At the far end of a long screw-driven slide in a vacuum chamber, this piece carries the bush in which the screw's end turns, and it stops the carriage. It stands on a T-slot profile 76.2 mm wide, with a middle slot 6.5 mm wide and two more 25.4 mm to either side, which take M5 T-nuts. Measured from the profile's top and middle, the screw's axis is 17.1 mm up. The bush is 14.045 mm outside and 19 mm long under a 20 mm flange. The carriage's end face starts 23.4 mm up and has an open channel 16 mm wide in its middle; it meets a stop screw 7 mm wide, with a 6 mm tip and a 4 mm M3 stud, and drilled through to let the air out of its hole. A stalled motor pushes with 520 N. Sixty are needed a year.

The bush must sit on the screw's line, so the block is milled from aluminium plate and bored at that height. A tenon 6.4 mm wide and 1.5 mm high drops into the middle slot and centres the block across the profile.

It is 19 mm thick, the length of the bush. The bore is 14 mm, which leaves 0.045 mm of press, with a lead-in at both faces.

Two M5 screws go down through the block at 25.4 mm, their heads sunk 5.5 mm. The stop's thread is 26.7 mm up and 17 mm to one side, so the whole tip lands on the carriage, clear of its channel. At 520 N the block tips about its outer edge, 9.5 mm from the screws: 520 x 26.7/9.5 = 1,460 N, or 730 N a screw, which an M5 bears.

The block is 30 mm high, which leaves 5.9 mm over the bore. Its upper corners are chamfered 3 mm.

The part in FreeCAD (millimetres):

```python
"""X idle block."""

import FreeCAD as App
import Part
from FreeCAD import Vector

PITCH = {2: 0.4, 2.5: 0.45, 3: 0.5, 4: 0.7, 5: 0.8}
CLEAR = {2: 2.4, 2.5: 2.9, 3: 3.4, 4: 4.5, 5: 5.5}
CBORE = {2: 4.4, 2.5: 5, 3: 6, 4: 7.5, 5: 9.5}
LEAD_IN = 0.4
THREAD = dict(bumper=5)  # depths of the blind threads
PROFILE_W, PROFILE_H, SLOT_PITCH = 76.2, 25.4, 25.4  # one-inch T-slot series, 1 x 3
X_AXIS_Z = 42.5
END_T, END_H, END_CHAMFER, END_SINK = 19, 30, 3, 5.5  # thickness, height, upper corners, depth of the sunk heads
END_AXIS = X_AXIS_Z - PROFILE_H
TENON_W, TENON_H = 6.4, 1.5
END_BUMPER = (-17, 26.7)
BUSH_D = 14
X, Z = Vector(1, 0, 0), Vector(0, 0, 1)


def cut(shape, p, way, d, deep):
    """A flat-bottomed hole at p, into the face with outward normal way."""
    return shape.cut(Part.makeCylinder(d / 2, deep, p, way * -1))


def drilled(shape, p, way, d, deep):
    shape = cut(shape, p, way, d, deep)
    return shape.cut(Part.makeCone(d / 2, 0, 0.3 * d, p - way * deep, way * -1))


def tapped(shape, p, way, size, deep):
    """A blind thread; its drill goes two pitches further."""
    shape = cut(shape, p, way, size, deep)
    return drilled(shape, p, way, size - PITCH[size], deep + 2 * PITCH[size])


def sunk(shape, p, way, size, sink, through):
    shape = cut(shape, p, way, CBORE[size], sink)
    return cut(shape, p, way, CLEAR[size], through)


def lead_in(shape, p, way, d):
    return shape.cut(Part.makeCone(d / 2 + LEAD_IN, d / 2, LEAD_IN, p, way * -1))


def pair(y):
    return [-y, y]


END_SCREWS = pair(SLOT_PITCH)


def end_block_outline():
    w, c, t = PROFILE_W / 2, END_CHAMFER, TENON_W / 2
    half = [(t, -TENON_H), (t, 0), (w, 0), (w, END_H - c), (w - c, END_H)]
    return half + [(-y, z) for y, z in half[::-1]]


def end_block(bore):
    """Stands across the profile, keyed into its middle slot."""
    points = [Vector(-END_T / 2, y, z) for y, z in end_block_outline()]
    outline = Part.makePolygon(points + points[:1])
    block = Part.Face(outline).extrude(X * END_T)
    block = cut(block, Vector(END_T / 2, 0, END_AXIS), X, bore, END_T)
    for way in (1, -1):
        block = lead_in(block, Vector(way * END_T / 2, 0, END_AXIS), X * way, bore)
    for y in END_SCREWS:
        block = sunk(block, Vector(0, y, END_H), Z, 5, END_SINK, END_H)
    return block


block = end_block(BUSH_D)
block = tapped(block, Vector(END_T / 2, *END_BUMPER), X, 3, THREAD["bumper"])

result = block.removeSplitter()
Part.show(result)
```
